This shaft crosses the bed of a folding camera and turns two pinions together, so that the lens slide runs square. Distances are from the bed's centre plane. Bearing plates with 5.1 mm holes lie at 85 to 86.5 mm on both sides. The pinions have 5.02 mm bores and 1.5 mm cross holes at 61 mm left and right, and must stand in phase. On the right, a knob with a 5.0 mm bore has its cross hole at 90.5 mm. On the left, a 3 mm lock washer lies against the plate; it must turn with the shaft but slide along it, and its bore has flats 3.4 mm apart. An M3 x 0.5 lock knob follows from 89.5 mm. The shaft goes in from the right, through both pinions, before the plates and knobs are fitted. A hard turn against the stop gives 300 N mm. It works outdoors; 200 a year.

The shaft must pass through both pinions from one side, so I keep it plain, without a collar. It is 5 mm stainless bar, 198 mm long, turned to 4.95 mm beyond 85 mm on each side, where it runs in the plates. Stainless 303 cuts easily and needs no plating, which would upset the fits.

Stiffness matters more than strength. If half the torque reaches the far pinion, the 122 mm between them twists by 150 x 122 / (77,000 x 61) = 0.004 rad, or 0.02 mm at a 4.5 mm pitch radius. The stress is 300 / 24.5 = 12 MPa before the cross holes, so they leave ample margin.

The three 1.5 mm holes are drilled in one jig, which sets the pinions' phase. On the left, two flats 3.2 mm apart key the washer, and an M3 tail 11 mm long takes the lock knob. The right end has a 1 mm lead-in chamfer.

The model, in FreeCAD:

```python
"""Focus shaft. Its pin holes are drilled in one jig, so that both pinions stand in phase."""

import FreeCAD as App
import Part
from FreeCAD import Vector

SIDES = (1, -1)  # the two flats, on opposite sides of the axis
STUD_D = 3
HALF = 85
SHAFT_D = 5
SHAFT_END = 99
SHAFT_NOSE = 1
JOURNAL_D = 4.95
TAIL_D = STUD_D
TAIL_FROM = 88
TAIL_L = 11
FLATS = 3.2
FLATS_L = 2
KNOB_PIN = (1.5, 8)
KNOB_PIN_X = 90.5
PINION_W = 4
HUB_L = 4
RACK_X = 65
HUB_PIN = (PINION_W + HUB_L) / 2
EDGE = 0.4


def turned(*outline):
    """A round piece from its (radius, z) outline."""
    points = [Vector(radius, 0, z) for radius, z in outline]
    face = Part.Face(Part.makePolygon(points + points[:1]))
    return face.revolve(Vector(0, 0, 0), Vector(0, 0, 1), 360)


SHAFT_PINS = (KNOB_PIN_X, RACK_X - HUB_PIN, HUB_PIN - RACK_X)

r, end, tail = SHAFT_D / 2, JOURNAL_D / 2, -TAIL_FROM - TAIL_L
shaft = turned(
    (0, tail), (TAIL_D / 2 - EDGE, tail), (TAIL_D / 2, tail + EDGE), (TAIL_D / 2, -TAIL_FROM),
    (end, -TAIL_FROM), (end, -HALF), (r, -HALF), (r, HALF), (end, HALF),
    (end, SHAFT_END - SHAFT_NOSE), (end - SHAFT_NOSE, SHAFT_END), (0, SHAFT_END),
)
flats = [
    Part.makeBox(
        SHAFT_D, SHAFT_D, FLATS_L,
        Vector(-SHAFT_D / 2, s * (FLATS + SHAFT_D) / 2 - SHAFT_D / 2, -TAIL_FROM),
    )
    for s in SIDES
]
pins = [
    Part.makeCylinder(KNOB_PIN[0] / 2, 2 * SHAFT_D, Vector(0, -SHAFT_D, z), Vector(0, 1, 0))
    for z in SHAFT_PINS
]

result = shaft.cut(flats).cut(pins)
Part.show(result)
```
